This small shaft carries a gripping finger at the tip of a robot's arm and links it to its servo. Positions are along the shaft from the finger's middle, forward being positive.

- The finger is 8 mm thick, with a 10 mm bore and a 3 mm pin hole across it at zero.
- A PTFE-lined bush of 10 mm bore lies from -24.3 to -4.3 mm.
- A second one, of 8 mm bore, lies from 4.3 to 12.3 mm in a blind hole, so everything goes in from the rear.
- The servo's shaft ends in a tang 2.94 mm thick, which reaches forward to -31.5 mm from a shoulder at -36.5 mm. It may pass torque only, 2 N m at peak.

The finger bends the shaft with 11.5 N m. Its pull along the shaft goes into the walls of the bearing's slot in which it turns, at -4.3 and 4.3 mm. The shaft turns 90 degrees at each grip, thousands of times a day. 2,000 are needed a year.

Everything enters from the rear, so the shaft steps down toward the front. It is 9.98 mm thick through the rear bush and the finger, then 7.97 mm in the front bush. It runs from -36 to 12 mm.

The bush centres are 22.6 mm apart and answer the 11.5 N m with 510 N each. At the finger's middle that bends the shaft with 510 x 14.3 mm = 7.3 N m, or about 80 MPa with the pin hole counted. The hole lies along the neutral layer and costs little.

Wear in the bushes therefore decides the material. Ground 42CrMo4 bar, bought quenched and tempered, is hard and smooth enough to run as it comes in the rear bush, and only its ends are turned. The front end runs too, with the same 510 N on a smaller bush, so its 7.97 mm is ground or polished after turning, to about Ra 0.4 µm.

A slot 3 mm wide and 5 mm deep in the rear end takes the servo's tang with a little play, so no side load reaches the servo. The 3 mm cross hole pins the finger. The shaft is blackened.

CAD program (CadQuery, mm):

```python
"""Finger pivot."""

import cadquery as cq

FINGER_PIVOT_PROFILE = [(0, -36), (4.5, -36), (4.99, -35.5), (4.99, 3.7), (4.7, 4), (3.985, 4), (3.985, 11.5), (3.5, 12), (0, 12)]  # from the finger's middle
TANG, CROSS_PIN_D = (3, 5), 3  # the servo's tang in the pivot's slot passes torque only

end = FINGER_PIVOT_PROFILE[0][1]
slot = cq.Workplane("XY", origin=(0, 0, end)).box(12, TANG[0], TANG[1], centered=(True, True, False))
cross_pin = cq.Workplane("YZ").circle(CROSS_PIN_D / 2).extrude(6, both=True)

result = (
    cq.Workplane("XZ")
    .polyline(FINGER_PIVOT_PROFILE)
    .close()
    .revolve(360, (0, 0, 0), (0, 1, 0))
    .cut(slot)
    .cut(cross_pin)
)
```
